Three leads run from a steered, sprung wheel up to a plug on the battery bay's wall: one of 10 mm and two of 4 mm. We need a holder on that wall, below the plug, so that no pull reaches the plug.

The datum is the midpoint between two M4 nuts in the upright wall, 46 mm apart on a level line. The leads run vertically with their centres 40 mm off the wall, the thick one on the datum's line and a thin one 9 mm to each side. Allow for a snag of 50 N along them. A fitter must be able to lift the leads out without unplugging or threading them.

The place is a wheel well, so it is wet and dirty. Each vehicle has four, which makes 80 a year.

Each lead needs a round seat that it snaps into from the front. The mouths are 80 % of the lead's diameter, 8 and 3.2 mm, so the seats are undercut. Sintered PA12 makes them without a tool, resists water and gives a little as the lead goes in.

The seats lie in a 36 × 14 mm block that stands 47 mm off the wall, with their centres at 40. The 9 mm spacing leaves 2 mm between seats. Cable ties round the leads, above and below the block, pass the pull on to it.

A snag of 50 N at 40 mm tips the block over the edge of its foot, 7 mm from the screws. That is 50 × 40 / 7 = 286 N, or 143 N a screw. Each 4 mm tab bends over 5 mm, at 143 × 5 / 37 = 19 MPa, under half of what the nylon bears. The foot is 58 mm long, which gives both screw heads a full seat beside the block.

CAD program (CadQuery, mm):

```python
"""Lead cleat. Takes the pull of a wheel's three leads.

Drawn on its back: the datum is the origin, the wall's face lies on z = 0, and Y is vertical on the vehicle.
"""

import cadquery as cq


def pair(x, y):
    """A place and its mirror image across the middle."""
    return [(x, y), (-x, y)]


CLEAR = {3: 3.4, 4: 4.5, 5: 5.5, 6: 6.6, 8: 8.5, 10: 10.5, 12: 12.5}  # clearance drills
CLEAT_OUT = 40
CLEAT_SCREWS = pair(23, 0)
COMB_L = 14
LEAD_PITCH = 9
WHEEL_GROOVES = [(10, 0), (4, LEAD_PITCH), (4, -LEAD_PITCH)]


def comb(grooves, depth):
    """Leads that run along Y snap into it from above. The cable ties that stop them on both sides of it are left out"""
    part = (
        cq.Workplane("XY", origin=(0, 0, -depth))
        .box(36, COMB_L, depth + 7, centered=(True, True, False))
        .edges("|Z")
        .fillet(2)
    )
    for d, x in grooves:
        plane = cq.Workplane("XZ", origin=(x, 0, 0))
        part = part.cut(plane.circle(d / 2).extrude(COMB_L, both=True))
        part = part.cut(plane.rect(0.8 * d, 7, centered=(True, False)).extrude(COMB_L, both=True))
    return part


grooves = WHEEL_GROOVES

teeth = comb(grooves, CLEAT_OUT)
cleat = (
    cq.Workplane("XY")
    .box(2 * CLEAT_SCREWS[0][0] + 12, COMB_L, 4, centered=(True, True, False))
    .edges("|Z")
    .fillet(4)
    .faces(">Z")
    .workplane(origin=(0, 0, 4))
    .pushPoints(CLEAT_SCREWS)
    .hole(CLEAR[4])
    .union(teeth.translate((0, 0, CLEAT_OUT)))
)

result = cleat
```
